- Closes one end of a pivot bore in the carrier of a sewer camera, for good, and keeps water from the bush behind it.
- Carrier's side face is the datum. The bore is 17 mm wide and 7 mm deep.
- At the bottom of the bore lies the end of a 12 mm pin, which turns against the carrier and must not be touched.
- When the lift folds, a steel link passes 1.1 mm outside the datum face. Its bushes leave it 0.1 mm of play to either side.
- Water at 10 m depth presses on it: 0.1 MPa.
- Make 300 a year.

The link leaves only 1.1 mm outside, so there is no room for a screw head or a thick flange. The cap is a plug with a thin rim, held and sealed by retaining compound.

The plug is 16.96 mm across, a close gap for the compound, and 6.5 mm long, which stays 0.5 mm clear of the turning pin. Water pushes with 0.1 MPa x 227 mm² = 23 N, and the rim takes it on the carrier's face. The glued surface of over 300 mm² only has to seal and hold.

The rim is 19 mm across and 0.7 mm thick. Its edge is chamfered by 0.3 mm, where the link's edge passes. With the link's side play taken off, 1.1 - 0.1 - 0.7 = 0.3 mm stays clear. A 1 mm rim would leave only 0.1 mm to the link; the side play takes up all of that, and the link could rub on the rim. The outer face has a 6 mm recess, 2 mm deep, with a chamfered mouth. Stainless 303 is turned from both ends.

CAD program (build123d, mm):

```python
"""Pivot cap."""

from math import acos, sin, tan
from build123d import *

SLIP = 0.04  # play of the sliding fits
CUT = Mode.SUBTRACT


def joined(runs):
    """A face bounded by runs of one point (a corner), two (a line) or three (an arc), with lines between them."""
    edges = []
    for run, following in zip(runs, runs[1:] + runs[:1]):
        if len(run) > 1:
            edges.append((Edge.make_three_point_arc if len(run) == 3 else Edge.make_line)(*run))
        if (Vector(following[0]) - Vector(run[-1])).length > 1e-6:
            edges.append(Edge.make_line(run[-1], following[0]))
    face = Face(Wire(edges))
    return face if face.normal_at().Z > 0 else -face


def outline(*corners):
    """A face through corners (u, v) or (u, v, r): r rounds the corner, a negative r chamfers it."""
    points, runs = [Vector(corner[:2]) for corner in corners], []
    for k, (point, corner) in enumerate(zip(points, corners)):
        r = corner[2] if len(corner) > 2 else 0
        back, ahead = (points[k - 1] - point).normalized(), (points[(k + 1) % len(points)] - point).normalized()
        if r > 0:
            half = acos(back.dot(ahead)) / 2
            runs.append([point + back * (r / tan(half)), point + (back + ahead).normalized() * (r / sin(half) - r), point + ahead * (r / tan(half))])
        else:
            runs.append([point - back * r, point - ahead * r] if r else [point])
    return joined(runs)


def turned(*corners, mode=Mode.ADD):
    """Revolves a profile of (radius, z) corners about z."""
    return revolve(Plane.XZ * outline(*corners), Axis.Z, mode=mode)


def holes(places, *steps, below=0):
    """Stepped holes that start below each place. A step is (diameter, depth) or (diameter, depth, chamfer at its mouth)."""
    corners, top = [(0, -below)], -below
    for d, depth, *lead_in in steps:
        corners += [(d / 2 + lead_in[0], top), (d / 2, top - lead_in[0])] if lead_in else [(d / 2, top)]
        top = -below - depth
        corners.append((d / 2, top))
    cutter = turned(*corners, (0, top), mode=Mode.PRIVATE)
    with Locations(places):
        add(cutter, mode=CUT)


r = (17 - SLIP) / 2
with BuildPart() as cap:
    turned((0, -6.5), (r, -6.5, -0.4), (r, 0), (9.5, 0), (9.5, 0.7, -0.3), (0, 0.7))  # the thin rim clears the link, side play included
    holes(Pos(Z=0.7), (6, 2, 1))

result = cap.part
```
